Where a robot's harness passes its turning base joint, the leads twist over a free length of 0.9 m. At each end of that length something must grip them, so that neither twist nor pull reaches the plugs.

- The joint turns 165 degrees each way.
- Six round items pass: a hose of 30 mm, and leads of 13, 11, 6, 6 and 4 mm.
- The grip sits in a split metal collar, 60 mm in bore and 10 mm thick, which a cross screw draws shut.
- About 0.2 m from one collar, still in a straight bundle, the leads pass a bushing with a 58 mm bore.
- The plugs are already on some leads, so nothing can be threaded over their ends.
- Grease and dust are present. 600 a year.

A rubber disc with a hole for each lead grips all six at once without crushing any. It is 10 mm thick, as wide as the collar, and 61 mm in diameter, so it is already squeezed in the 60 mm bore before the screw is tightened.

The hose takes most of the room, so it lies 11 mm off centre and the five leads share the crescent left beside it. No hole comes closer than 3.9 mm to another or to the rim. The whole bundle stays within 54 mm and passes the bushing.

Each hole is cut to its lead's own diameter. A slit 0.5 mm wide runs from it to the rim, so the lead is pushed in from the side and its plug stays on. The collar then closes the slits. NBR resists the grease, and a laser cuts holes and slits in one pass.

CAD program (OpenSCAD, mm):

```openscad
/*
J1 harness clamp.
*/

$fn = 180;

HARNESS_D = 30;  // the hose; its bore is 25
RISERS = [[0, -11, HARNESS_D], [-15, 13, 11], [-5, 22, 6], [14, 13, 13], [5, 23, 6], [-22, -3, 4]];  // the hose, the leads of two motors and an earth lead: x and y from the disc's middle, diameter
CLAMP_THICK = 10;  // slit rubber discs round the leads
CLAMP_OVER = 1;
SLIT = 0.5;
J1_TUBE_BORE = 60;  // it holds the bushing; the collar has the same bore, 60

module disc(d, thick, cables) {
    linear_extrude(thick)
        difference() {
            circle(d = d);
            for (c = cables)
                translate([c[0], c[1]]) {
                    circle(d = c[2]);
                    rotate(atan2(c[1], c[0]))
                        translate([0, -SLIT / 2])
                            square([d, SLIT]);
                }
        }
}

disc(J1_TUBE_BORE + CLAMP_OVER, CLAMP_THICK, RISERS);
```
